This piece hangs the whole tail unit (fin drives and thruster, about 40 kg, centre of gravity 250 mm behind it) on an underwater vehicle's hull. Take the hull's axis and your front face as datum, with angles from the horizontal.

Four rods come from ahead, with M10 threads in their ends, at 170 mm radius and 30, 150, 210 and 330°. Behind you is the drive housing, a flat face of 240 mm with eight M6 screws at 109.5 mm radius, 12° either side of the horizontal and of the vertical. Connectors fill the middle of that face; keep 190 mm open.

Up to eleven ballast plates of 1.2 kg hang in front on two M10 studs, 60 mm either side of the centre and 150 mm below it. The skin's inside radius is 213.7 mm at your front face and shrinks by 1 mm per 10 mm aft. Flooded, salt water, with zinc anodes on the drive housing; allow twice the weight. Ten a year.

All the neighbours meet this piece on two parallel faces, so it can be a plate: 10 mm aluminium 6061-T6, laser-cut, drilled, tapped and hard-anodised against salt water. The threads and a land 3 mm wide round each screw hole are masked and stay bare: greased and screwed together, these joints bond the plate to the housing's anodes.

Twice the tail's weight is 785 N, and 250 mm of lever make 196 N m. The rods stand 170 mm apart in height, so each one takes about 580 N. From rod to the nearest housing screw that acts over 74 mm; on a strip only 60 mm wide it gives 43 MPa, and the alloy yields at 276.

The rim's radius is 212.3 mm, which leaves 0.4 mm to the skin at the aft face, where it is tightest. A 196 mm bore clears the connectors and leaves the eight screws in solid metal. Six windows of 62 mm lighten the plate, and those left uncovered let water through. They lie between the rods, and the lowest lies between the ballast studs.

The stud holes are tapped right through, and 10 mm gives the M10 thread its full diameter in length.

The model, in OpenSCAD:

```openscad
// Tail bulkhead.

$fn = 96;
FN_LARGE = 360;  // rim and bore

CLEAR_6 = 6.6;  // ISO 273, medium
CLEAR_10 = 11;

HULL_R = 232.5;
SKIN = 5;
TAPER_X = 2965;
TAIL_ARC_R = 3200;
FLANGE_T = 30;
AFT_FACE = 2940;
ROD_L = 292;

// Each angle in all four quadrants.
function mirrored(angles) = [for (a = angles) each [a, 180 - a, 180 + a, -a]];

function on_circle(radius, angles) = [for (a = angles) radius * [cos(a), sin(a)]];

// Radius of the surface that lies inset under the hull's outside at x, on the tail's taper.
function skin(x, inset = 0) =
    HULL_R - TAIL_ARC_R + sqrt(pow(TAIL_ARC_R - inset, 2) - pow(x - TAPER_X, 2));

ROD_PLACES = on_circle(170, mirrored([30]));
TAIL_FRAME_X = AFT_FACE + FLANGE_T + ROD_L;
TAIL_FRAME_T = 10;
TAIL_FRAME_BORE = 196;
TAIL_FRAME_WINDOWS = on_circle(163, [0, 60, 90, 120, 180, 270]);
WINDOW_D = 62;
BALLAST_STUDS = [[-60, -150], [60, -150]];
BALLAST_STUD_D = 10;  // thread at the major diameter
LID_BOLTS = on_circle(109.5, mirrored([12, 78]));

module holes(places, d) {
    for (p = places)
        translate(p) circle(d = d);
}

module tail_frame_outline() {
    difference() {
        circle(r = skin(TAIL_FRAME_X + TAIL_FRAME_T, SKIN + 0.4), $fn = FN_LARGE);
        holes(TAIL_FRAME_WINDOWS, WINDOW_D);
        holes(ROD_PLACES, CLEAR_10);
        circle(d = TAIL_FRAME_BORE, $fn = FN_LARGE);
        holes(LID_BOLTS, CLEAR_6);
        holes(BALLAST_STUDS, BALLAST_STUD_D);
    }
}

linear_extrude(height = TAIL_FRAME_T)
    tail_frame_outline();
```
